A piston moves a valve's presser through this stem. Heights are from the pipe's axis, valve shut. The presser has an 8 mm socket from 30 to 40 mm with a 0.3 mm chamfer at its mouth, a flat 16 mm hub top at 40 mm, and a 2.5 mm cross pin at 35.5 mm. The stem slides 10 mm in a 14 mm PTFE-lined bush from 60 to 75 mm, and through an O-ring at 77 to 80 mm that holds 7 bar. The piston has a 10 mm bore from 85.5 to 90.5 mm, with a 2 mm washer on each side, an M10 lock nut 11.4 mm high, tightened to 8 N m, and a 7.5 x 1.5 mm O-ring inside. An indicator with an M5 thread 12 mm long stands on the stem's top at 112 mm. Closing pushes with 1,140 N; opening pulls with 220 N. Product may leak onto the lower end. 3,000 a year.

One round bar with a step for each neighbour: 304, turned, with the sealing length ground last to 13.97 mm for bush and O-ring.

Push and pull take separate paths. The shoulder at 40 mm pushes on the hub over about 74 mm², 15 MPa. The pin's hole is 3 mm, so the pin has play and only pulls.

The piston sits on a 9.96 mm seat against a shoulder at 83.5 mm. A groove with a 7.6 mm floor squeezes the centre O-ring by 20%. Below the shoulder a 1.5 mm taper lets the stem enter its seal unhurt.

Two flats, 8 mm across, stand clear above the nut and hold the stem while it is tightened to 8 N m. That makes about 8 / (0.2 × 0.01) = 4,000 N. Even on the hollow thread's 33 mm² it is 120 MPa, which 304 bears.

The part in CadQuery (millimetres):

```python
"""Stem."""

import cadquery as cq

HUB_TOP_Z = 40
PIN_Z = 35.5
STEM_PIN_HOLE = 3
LEAD_IN_L = 1.5
GLAND_TOP_Z = 81.5
CENTRE_GROOVE = (7.6, 87, 2)
STEM_D, STEM_FOOT_Z, STEM_TOP_Z, STEM_FLATS, STEM_FLATS_Z = 13.97, 31, 112, 8, 105.5  # 14 f7 for the bush
STEM_SHOULDER_Z = GLAND_TOP_Z + 2
STEM_THREAD_D = 10
STEM_THREAD_Z = 90
STEM_SEAT_D = 9.96
STEM_FOOT_D = 7.9
STEM_DRILL_Z = 96
INDICATOR_THREAD_D = 5


def flats(across, z0, z1):
    """Two spanner flats."""
    return (
        cq.Workplane("XY", origin=(0, 0, z0))
        .rarray(2 * across, 1, 2, 1)
        .rect(across, 2 * across)
        .extrude(z1 - z0)
    )


floor, z, width = CENTRE_GROOVE
profile = [
    (0, STEM_FOOT_Z),
    (STEM_FOOT_D / 2 - 0.5, STEM_FOOT_Z),
    (STEM_FOOT_D / 2, STEM_FOOT_Z + 0.5),
    (STEM_FOOT_D / 2, HUB_TOP_Z),
    (STEM_D / 2 - 0.5, HUB_TOP_Z),
    (STEM_D / 2, HUB_TOP_Z + 0.5),
    # A taper that an O-ring rides over unhurt.
    (STEM_D / 2, STEM_SHOULDER_Z - LEAD_IN_L),
    ((STEM_D - 0.8) / 2, STEM_SHOULDER_Z),
    (STEM_SEAT_D / 2, STEM_SHOULDER_Z),
    (STEM_SEAT_D / 2, z),
    (floor / 2, z),
    (floor / 2, z + width),
    (STEM_SEAT_D / 2, z + width),
    (STEM_SEAT_D / 2, STEM_THREAD_Z),
    (STEM_THREAD_D / 2, STEM_THREAD_Z),
    (STEM_THREAD_D / 2, STEM_TOP_Z - 1),
    (STEM_THREAD_D / 2 - 1, STEM_TOP_Z),
    (0, STEM_TOP_Z),
]

stem = cq.Workplane("XZ").polyline(profile).close().revolve(360, (0, 0, 0), (0, 1, 0))
stem = stem.cut(flats(STEM_FLATS, STEM_FLATS_Z, STEM_TOP_Z))
stem = stem.cut(
    cq.Workplane("XY", origin=(0, 0, STEM_DRILL_Z))
    .circle(INDICATOR_THREAD_D / 2)
    .extrude(STEM_TOP_Z - STEM_DRILL_Z)
)
# the shoulder pushes the presser; the pin has play, and only pulls
stem = stem.cut(
    cq.Workplane("XZ", origin=(0, 0, PIN_Z))
    .circle(STEM_PIN_HOLE / 2)
    .extrude(STEM_D, both=True)
)

result = stem
```
